Under the floor plate of a 4.4 kg cargo drone, one piece must hold four landing legs and the cargo's eye bolt. Seen from the aircraft's vertical axis, the legs lie on the four diagonals: bars 10 mm thick that start at radius 22 mm, with flat tops 12 mm below the plate, each held by M4 bolts from below at radii 27 and 41 mm. M3 screws come down through the plate at radius 50 mm on every diagonal, and two 3 mm dowels project 3 mm from it at radius 34 mm on one diagonal. The eye has 13 mm of M6 thread and a 20 mm collar that seats level with the legs' tops; the plate has a 6.4 mm hole above it. Cargo pulls down with 128 N, and a level landing pushes each foot up with about 306 N at radius 142 mm. Outdoor use, 500 a year.

In a level landing opposite legs bend the hub equally, so straight fingers through the centre let their moments cancel without bending the floor plate. That makes it a cross, laser-cut from 6061-T6 plate, with its forks milled and its holes drilled in a jig.

The fingers are 14.5 mm wide and reach radius 55.5 mm. A leg levers on that end with 306 N x 86.5 mm = 26.5 N m. At the inner M4 hole the 12 mm web, 10.5 mm wide beside the thread, sees about 105 MPa even if the fork's cheeks are ignored. Blends of 8 mm ease the inner corners.

Below the web, 3 mm deep forks with 10.3 mm slots stop the legs from swinging sideways. A round recess of 22 mm radius at the same depth gives the eye's collar its seat. The M6 thread uses the full 12 mm web, and the bolt's tip enters the plate's hole. The dowel holes are reamed to 3.1 mm so that the pair goes on freely.

The part in CadQuery (millimetres):

```python
"""Leg hub. A cross that passes each leg's moment to the opposite one, with a fork for each leg and the cargo eye's thread in its middle.

The fingers are drawn along x and y; on the aircraft the hub is turned 45 degrees, onto the diagonals. z = 0 is the forks' lower face, and the floor plate lies on the top at z = 15."""

import math
import cadquery as cq

DOWEL_SLIP = 3.1
Z_BASE = 69  # underside of the bottom plate
LEG_T = 10
LEG_FROM = 22
LEG_TOP = 57
LEG_BOLTS = (27, 41)
HUB_R, HUB_FINGER, HUB_CHEEK, HUB_BLEND, FORK_PLAY = 55.5, 14.5, 3, 8, 0.3
HUB_H = Z_BASE - LEG_TOP + HUB_CHEEK
HUB_DOWEL_R, HUB_SCREW_R = 34, 50


def turned(angle, r, s=0):
    """x and y of a place r along a finger and s across it."""
    a = math.radians(angle)
    return r * math.cos(a) - s * math.sin(a), r * math.sin(a) + s * math.cos(a)


HUB_LEG_HOLES = [turned(90 * k, r) for k in range(4) for r in LEG_BOLTS]
HUB_SCREW_HOLES = [turned(90 * k, HUB_SCREW_R) for k in range(4)]
HUB_SLIP_HOLES = [(HUB_DOWEL_R, 0), (-HUB_DOWEL_R, 0)]

fingers = cq.Workplane("XY").rect(2 * HUB_R, HUB_FINGER).extrude(HUB_H).edges("|Z").fillet(1)
inner_corners = cq.selectors.BoxSelector(
    (-HUB_FINGER, -HUB_FINGER, 0), (HUB_FINGER, HUB_FINGER, HUB_H)
)
cross = (
    fingers.union(fingers.rotate((0, 0, 0), (0, 0, 1), 90))
    .edges(inner_corners)
    .fillet(HUB_BLEND)
)

forks = (
    cq.Workplane("XY")
    .circle(LEG_FROM)
    .extrude(HUB_CHEEK)
    .union(cq.Workplane("XY").rect(2 * HUB_R, LEG_T + FORK_PLAY).extrude(HUB_CHEEK))
    .union(cq.Workplane("XY").rect(LEG_T + FORK_PLAY, 2 * HUB_R).extrude(HUB_CHEEK))
)

hub = (
    cross.cut(forks)
    .faces(">Z")
    .workplane(origin=(0, 0, 0))
    .hole(6)  # M6
    .pushPoints(HUB_LEG_HOLES)
    .hole(4)  # M4
    .pushPoints(HUB_SCREW_HOLES)
    .hole(3)  # M3
    .pushPoints(HUB_SLIP_HOLES)
    .hole(DOWEL_SLIP)
)

result = hub
```
